This wall closes one bay between the two hub plates of a drone and holds one of the canopy's two screws. Make 200 a year.

Take the lower plate's top face as z = 0, the wall's middle plane as x = 0 with x outward, and the bay's middle as y = 0. The upper plate's underside is at z = 44. The lower plate is 3 mm thick and the upper 2 mm. Both have slots 3 mm wide and 17 mm long, along y, centred at x = 0 and y = ±30. Arm clamps leave 104 mm of free length.

The canopy's inner face crosses the M4 screw's axis at x = 11.5, z = 9.9. The skirt leans in by 3 degrees toward the top, so the axis rises outward by 3 degrees. The screw is undone at every service. Loads are only wind and handling, with some drizzle outside.

The wall has to stay put without screws of its own and give the canopy a thread that lasts. I print it in PA12 powder: a slanted boss on a thin wall costs nothing extra there, and 200 a year doesn't pay for a mould.

The wall is 2.5 mm thick, 102 mm long and 43.5 mm high, so the plates close with 0.5 mm to spare. Two tabs, 14 mm wide, enter both plates by 1.8 mm. That traps the wall. As it stands, the tabs end 0.2 mm below the upper plate's top face; if it rises by the spare 0.5 mm, they stand 0.3 mm above that face, where nothing lies over them. Chamfers of 0.5 mm lead them in.

An 11 mm boss reaches out to the canopy's inner face, square to it, so the screw pulls the skirt onto a flat seat. Its 5.6 mm hole is 10 mm deep and takes a heat-set M4 insert 8 mm long, because a thread cut in nylon would wear. The usual M4 insert of that length wants that hole. A 5 mm one would be 0.6 mm too small: the insert would push molten nylon onto the seat and could set crooked. 2.7 mm of nylon surrounds the hole.

CAD program (build123d, mm):

```python
"""End wall."""

import math
from build123d import *

ARM_ANGLES = (30, 90, 150, 210, 270, 330)  # about the hub's axis; x runs through the middle of this bay
ARM_Z = 522  # arm axes above the ground
LEAD_IN = 0.5
LOBE, LOBE_WIDTH, LOBE_CORNER = 163, 70, 16  # the hub's outline has a lobe for each arm
WAIST, WAIST_BLEND = 153, 150  # and a shallow waist between two lobes
CANOPY_RIM = 483
CANOPY_WALL, CANOPY_DRAFT = 1.5, 3
CANOPY_SCREW_Z = 510
PLATE_GAP = 44
UPPER_PLATE = 2
HUB_FLOOR = ARM_Z - PLATE_GAP / 2
WALL_RADIUS, WALL_THICK, WALL_LENGTH, WALL_HEIGHT = 139.5, 2.5, 102, PLATE_GAP - 0.5
TAB_WIDTH = 14
TAB_SPACING = 60
WALL_BOSS, INSERT_LENGTH = 11, 8
UP, DOWN = (Align.CENTER, Align.CENTER, Align.MIN), (Align.CENTER, Align.CENTER, Align.MAX)


def polar(radius, angle):
    return radius * math.cos(math.radians(angle)), radius * math.sin(math.radians(angle))


def turned(point, angle):
    c, s = polar(1, angle)
    return point[0] * c - point[1] * s, point[0] * s + point[1] * c


def hub_outline(inset):
    corners = [p for a in ARM_ANGLES for p in (turned((LOBE, -LOBE_WIDTH / 2), a), turned((LOBE, LOBE_WIDTH / 2), a), polar(WAIST, a + 30))]
    with BuildSketch() as outline:
        Polygon(*corners, align=None)
        if inset:
            offset(amount=-inset, kind=Kind.INTERSECTION)
        fillet(outline.vertices().sort_by_distance((0, 0, 0))[6:], LOBE_CORNER - inset)
        fillet(outline.vertices().sort_by_distance((0, 0, 0))[:6], WAIST_BLEND + inset)
    return outline.sketch


def canopy_screw_seat():
    """On the skirt's outside, in the waist at +x, facing out; z counts from the ground."""
    waist = min(hub_outline(0).edges(), key=lambda e: e.distance_to((WAIST, 0, 0))).distance_to((0, 0, 0))
    x = waist - (CANOPY_SCREW_Z - CANOPY_RIM) * math.tan(math.radians(CANOPY_DRAFT))
    return Pos(round(x, 2), 0, CANOPY_SCREW_Z) * Rot(0, 90 - CANOPY_DRAFT, 0)


def make_side_wall():  # stands on the lower plate, with tabs in both plates
    with BuildPart() as wall:
        Box(WALL_THICK, WALL_LENGTH, WALL_HEIGHT, align=UP)
        with Locations(*[(0, side * TAB_SPACING / 2, -UPPER_PLATE + 0.2) for side in (-1, 1)]):
            Box(WALL_THICK, TAB_WIDTH, PLATE_GAP + 2 * (UPPER_PLATE - 0.2), align=UP)
        chamfer([e for k in (0, -1) for e in wall.edges().group_by(Axis.Z)[k]], LEAD_IN)
    return wall.part


seat = Pos(-WALL_RADIUS, 0, -HUB_FLOOR) * canopy_screw_seat() * Pos(0, 0, -CANOPY_WALL)
with BuildPart() as wall:
    add(make_side_wall())
    with Locations(seat):
        Cylinder(WALL_BOSS / 2, seat.position.X, align=DOWN)
        Hole(5.6 / 2, INSERT_LENGTH + 2)  # heat-set insert M4

result = wall.part
```
